Houses the cells of a classroom robot and carries its controller. Datum: centreline x 0, chassis front y 0, floor z 0.

- Cell holder 49 x 53 x 25 mm, slid in from the rear, its front at y 62.2.
- A cross bar, 3 mm thick and 10.6 mm high, shuts it in at y 115.5, z 54. It slides in from the right; its sprung barb rises 1.1 mm and catches at x 28.8.
- Stands on two walls, top z 43, x ±25 to ±38, y 43 to 109.
- On them are hooks at x ±28.5: neck 4 mm wide, y 98 to 104, nose 3 mm to the rear, 4 mm high.
- Two 3 mm screws, driven from below once the box is in place, rise out of posts, top z 43, at x ±9.5, y 51, to z 48.
- Controller underside at z 74; holes at (4.0, 53.5), (-23.9, 53.5), (-29.0, 105.6), (19.3, 104.3).
- 50 N down on top, 50 N up at the rear edge.
- 200 a year; schools make their own spares.

A PLA tube open to the rear takes the holder with 0.4 mm clearance a side. Printed standing on that open end, it needs no supports, and its layers run round the tube, so a hand on the roof bends it along them.

Floor and roof are 1.7 mm. The side walls are 7.1 mm, because they hold the hook pockets and the bar's catch, and they stand straight over the supporting walls. The pockets are 3 mm longer than the hooks: the box drops on and slides forward under the noses. Two nuts pressed into a 4 mm foot then fix the front.

The controller's front holes lie ahead of the front wall at y 56, so two sloping wedges reach forward under them. Four pads lift the board 2 mm; two take screws that form their own thread.

The left bar slot is higher at its mouth. The step inside is the catch, and ramps guide the bar in and out.

The part in CadQuery (millimetres):

```python
"""Battery box."""

from math import cos, radians, sin, tan
import cadquery as cq

M3_CLEAR = 3.4
M3_PILOT = 2.5
NUT_H = 2.4
NUT_GRIP = 5.4
FIT, LEAD_IN = 0.2, 0.4
WALL_TOP = 43
HOOK_X, HOOK_W, HOOK_Y, HOOK_NECK, HOOK_NOSE = 28.5, 4, 98, 6, 3
TIE_X = 9.5
TIE_Y = 51
BOX_W, BOX_FRONT, BOX_BACK, BOX_TOP, BOX_FLOOR = 64, 56, 121, 72, 1.7
WEDGES, WEDGE_FRONT, WEDGE_FOOT = ((-32, -19.5), (-3.5, 12.5)), 48.5, 54
FOOT_W, FOOT_FRONT, FOOT_T = 30, 46.5, 4
HOLDER_W = 49
HOLDER_H = 25
HOLDER_Y = 62.2
BAR_Y = 115.5
BAR_Z = 54
BAR_T = 3
BAR_H = 10.6
CATCH_X = 28.8
BARB = 1.1
BAR_RAMP, BAR_RAMP_ANGLE = 2, 30
PAD_W, PAD_H, PILOT_L = 6, 2, 9.2
PITCH = 2.54
UNO_AT = (PAD_W / 2 - BOX_W / 2 - PITCH, 51, BOX_TOP + PAD_H)
UNO_SCREWED, UNO_RESTING = [(35.56, 2.54), (2.54, 54.61)], [(7.62, 2.54), (50.8, 53.34)]
SIDES = (1, -1)


def block(xs, ys, zs):
    """A block between two values on each axis."""
    low, high = zip(xs, ys, zs)
    return cq.Workplane("XY").box(*(b - a for a, b in zip(low, high)), centered=False).translate(low)


def funnel(at, width, height):
    """The lead-in of a rectangular mouth that opens against the normal of the workplane at."""
    return (
        at.rect(width + 2 * LEAD_IN, height + 2 * LEAD_IN)
        .workplane(offset=LEAD_IN)
        .rect(width, height)
        .loft()
    )


def hexagon(at, across_flats, rotation=0):
    radius = across_flats / 2 / cos(radians(30))
    angles = [radians(rotation + 60 * i) for i in range(6)]
    return at.polyline([(radius * cos(a), radius * sin(a)) for a in angles]).close()


def nut_grip(origin, depth):
    """The hexagon, with its lead-in, that a nut is pressed into; it opens upwards at the origin."""
    at = cq.Workplane("XY", origin=origin)
    grip = hexagon(at, NUT_GRIP, 30).extrude(-depth)
    mouth = hexagon(cq.Workplane("XY", origin=origin), NUT_GRIP + 2 * LEAD_IN, 30)
    lead_in = hexagon(mouth.workplane(offset=-LEAD_IN), NUT_GRIP, 30).loft()
    return grip.union(lead_in)


def hook_outline(at, play=0, travel=0):
    """Side view of a hook on top of a supporting wall, or of its pocket in the battery box."""
    front, back, top = HOOK_Y - play - travel, HOOK_Y + HOOK_NECK + play, WALL_TOP + HOOK_NOSE + 1 + play
    return at.polyline([
        (front, WALL_TOP),
        (back, WALL_TOP),
        (back + HOOK_NOSE, WALL_TOP + HOOK_NOSE),
        (back + HOOK_NOSE, top),
        (front, top),
    ]).close()


UNO_HOLES = [(UNO_AT[0] + x, UNO_AT[1] + y) for x, y in UNO_SCREWED + UNO_RESTING]
HOLDER_Z = WALL_TOP + BOX_FLOOR
BAR_RAMP_L = BAR_RAMP / tan(radians(BAR_RAMP_ANGLE))

room_w, room_h = HOLDER_W + 4 * FIT, HOLDER_H + 3 * FIT
slot_y, slot_h = (BAR_Y - FIT, BAR_Y + BAR_T + FIT), BAR_H + 2 * FIT

box = block((-BOX_W / 2, BOX_W / 2), (BOX_FRONT, BOX_BACK), (WALL_TOP, BOX_TOP))

# Wedges under the front of the controller
for x0, x1 in WEDGES:
    box = box.union(
        cq.Workplane("YZ", origin=(x0, 0, 0))
        .polyline([(BOX_FRONT, WEDGE_FOOT), (BOX_FRONT, BOX_TOP), (WEDGE_FRONT, BOX_TOP), (WEDGE_FRONT, BOX_TOP - 1)])
        .close()
        .extrude(x1 - x0)
    )

# Foot with two pressed-in nuts
box = box.union(block((-FOOT_W / 2, FOOT_W / 2), (FOOT_FRONT, BOX_FRONT), (WALL_TOP, WALL_TOP + FOOT_T)))
for side in SIDES:
    box = box.cut(nut_grip((side * TIE_X, TIE_Y, WALL_TOP + FOOT_T), NUT_H))
    box = box.cut(cq.Workplane("XY", origin=(side * TIE_X, TIE_Y, WALL_TOP)).circle(M3_CLEAR / 2).extrude(FOOT_T))

# Pockets that drop over the hooks and slide forward under their noses
for side in SIDES:
    box = box.cut(
        hook_outline(cq.Workplane("YZ", origin=(side * HOOK_X, 0, 0)), 2 * FIT, HOOK_NOSE)
        .extrude(HOOK_W / 2 + 1.5 * FIT, both=True)
    )

# Room for the holder, open to the rear, and the slot for the bar
box = box.cut(block((-room_w / 2, room_w / 2), (HOLDER_Y - FIT, BOX_BACK), (HOLDER_Z, HOLDER_Z + room_h)))
box = box.cut(funnel(cq.Workplane("XZ", origin=(0, BOX_BACK, HOLDER_Z + room_h / 2)), room_w, room_h))
box = box.cut(block((-BOX_W / 2, BOX_W / 2), slot_y, (BAR_Z, BAR_Z + slot_h)))

# The left slot is higher at its mouth; the step inside the wall is the catch for the bar's barb
box = box.cut(block((CATCH_X, BOX_W / 2), slot_y, (BAR_Z, BAR_Z + BAR_H + BARB + FIT)))

# Ramps in the slot: the left one lifts the bar's leg on its way in, the right one presses the barb down on its way out
for side, length, rise in ((1, BAR_RAMP, -BAR_RAMP), (-1, BAR_RAMP_L, BAR_RAMP)):
    outer_w = BAR_T + 2 * FIT
    inner_w = outer_w + length  # flared forward at 45 degrees too, to print without support
    box = box.cut(
        cq.Workplane("YZ", origin=(side * (room_w / 2 + length), 0, 0))
        .moveTo(slot_y[1] - outer_w / 2, BAR_Z + slot_h / 2)
        .rect(outer_w, slot_h)
        .workplane(offset=-side * length)
        .moveTo(slot_y[1] - inner_w / 2, BAR_Z + (slot_h + rise) / 2)
        .rect(inner_w, slot_h + BAR_RAMP)
        .loft()
    )

# Ramped pads on the Uno hole pattern
for x, y in UNO_HOLES:
    box = box.union(
        cq.Workplane("YZ", origin=(x, 0, 0))
        .polyline([(y - 2.5, BOX_TOP), (y + 4.5, BOX_TOP), (y + 2.5, UNO_AT[2]), (y - 2.5, UNO_AT[2])])
        .close()
        .extrude(PAD_W / 2, both=True)
    )
box = (
    box.copyWorkplane(cq.Workplane("XY", origin=(0, 0, UNO_AT[2])))
    .pushPoints(UNO_HOLES[:2])
    .cskHole(M3_PILOT, M3_CLEAR, 90, depth=PILOT_L)
)

result = box
```
